A child's finger, or a lever built from kit pieces, works a small slide switch inside a toy's battery box. This piece links the two. Datum: the inner face of the box wall at the switch's middle position, outward positive.
- The wall is 1.5 mm thick. Its slot is 7.8 mm wide and 27 mm long in the direction of travel.
- The switch body's top lies at -1.2 mm. Its lever, 2 x 2 mm, reaches +1.2 mm and moves 2 mm each way; the switch has its own detents and end stops.
- At one end of the slot, in line with it, stands a screw boss 4.4 mm across. It reaches up to -0.8 mm and begins 13.2 mm from the middle position.
- Outside, the piece must accept a kit pin across the travel: a 4.9 mm hole with a 6.2 mm recess at each mouth, the recess floors 6.2 mm apart.
- It goes in from inside the box and may not come out through the slot.
- Finger force is about 3 N. 20,000 a year.

The pin hole doubles as the finger grip: an eye 7.4 mm across, centred 6.5 mm outside the datum, clear of the wall. It stands on a body 7.4 mm wide and 22 mm long, which runs in the slot with 0.2 mm at each side.

Inside, a flange 11 mm wide and 1 mm thick fills the gap between wall and switch, with 0.1 mm free on both faces. It keeps the piece in the box and stops it tilting when the eye is pushed.

A fork 2.2 mm wide takes the 2 mm lever. The slot leaves the body 2.5 mm each way, but the screw boss leaves only 2.2 mm at its end. The switch's 2 mm and the fork's 0.1 mm of play take 2.1 mm, so as drawn the switch's own stops end the travel with just 0.1 mm to spare, which moulding spread can use up. Before the mould is cut, both ends of the body must go back 0.5 mm over the flange's thickness, flush with the flange; the boss then leaves 2.7 mm, whichever way round the piece goes in. About 2.5 mm of slot stays open at each end in the middle position.

ABS is ample for 3 N. The mould parts along the middle, and a slide cores the body out from below, leaving 1.2 mm walls. Where the ends go back, their walls thin to 0.7 mm; that is only 1 mm high, so it still fills, and it carries no load.

The part in CadQuery (millimetres):

```python
"""Slider. The switch's orange slide. x points out of the box, and the inner face of its wall is x = 26.5; z runs along the travel, from the middle position. Its eye is a pin hole; a fork inside takes the switch's lever."""

from math import radians, tan
import cadquery as cq

PITCH = 8
DRAFT = 0.5
CORE_DRAFT = 1
CORE_SLOPE = tan(radians(CORE_DRAFT))
BEAM_W, BEAM_H = 7.4, 7.8
HOLE_D = 4.9
RECESS_D, RECESS_H = 6.2, 0.8
WALL = 1.2
END_PLAY = 0.1
ROOM_X = 26.5
BOARD_X = 19.6
BOARD_T = 1.2
SLIDER_L = 22
SLIDER_TOP = 29.2
SLIDER_FLANGE_W = 11
EYE_X = 33
SWITCH_H = 4.5
LEVER_W = 2


def mirrored(*profile):
    """A profile that ends on z = 0, continued below it."""
    return (*profile, *((r, -z) for r, z in reversed(profile) if z))


def pin_hole():
    """The system's pin hole, with a recess at each mouth for a pin's collar or lip."""
    floor = BEAM_H / 2 - RECESS_H
    profile = mirrored(
        (0, PITCH / 2),
        (RECESS_D / 2, PITCH / 2),
        (RECESS_D / 2, floor),
        (HOLE_D / 2 + floor * CORE_SLOPE, floor),
        (HOLE_D / 2, 0),
    )
    return (
        cq.Workplane("XY", origin=(EYE_X, 0, 0))
        .polyline(profile)
        .close()
        .revolve(360, (0, 0, 0), (0, 1, 0))
    )


under, half = BOARD_X + BOARD_T + SWITCH_H + END_PLAY, SLIDER_L / 2

eye = (
    cq.Workplane("XZ")
    .moveTo(SLIDER_TOP - 1, -BEAM_W / 2)
    .lineTo(EYE_X, -BEAM_W / 2)
    .threePointArc((EYE_X + BEAM_W / 2, 0), (EYE_X, BEAM_W / 2))
    .lineTo(SLIDER_TOP - 1, BEAM_W / 2)
    .close()
    .extrude(BEAM_W / 2, taper=DRAFT)
)
body = (
    cq.Workplane("XZ")
    .moveTo((under + SLIDER_TOP) / 2, 0)
    .rect(SLIDER_TOP - under, SLIDER_L)
    .extrude(BEAM_W / 2, taper=DRAFT)
    .union(eye)
    .mirror("XZ", union=True)
)

flange = (
    cq.Workplane("YZ", origin=(under, 0, 0))
    .rect(SLIDER_FLANGE_W, SLIDER_L - 1)
    .extrude(ROOM_X - END_PLAY - under)
)

fork = LEVER_W / 2 + END_PLAY
pocket_w = BEAM_W - 2 * WALL
pocket_l = half - fork - 2 * WALL
pocket_z = (half + fork) / 2
pockets = (
    cq.Workplane("YZ", origin=(under, 0, 0))
    .rect(pocket_w, 2 * fork)
    .pushPoints([(0, pocket_z), (0, -pocket_z)])
    .rect(pocket_w, pocket_l)
    .extrude(SLIDER_TOP - WALL - under)
)

result = body.union(flange).cut(pin_hole()).cut(pockets)
```
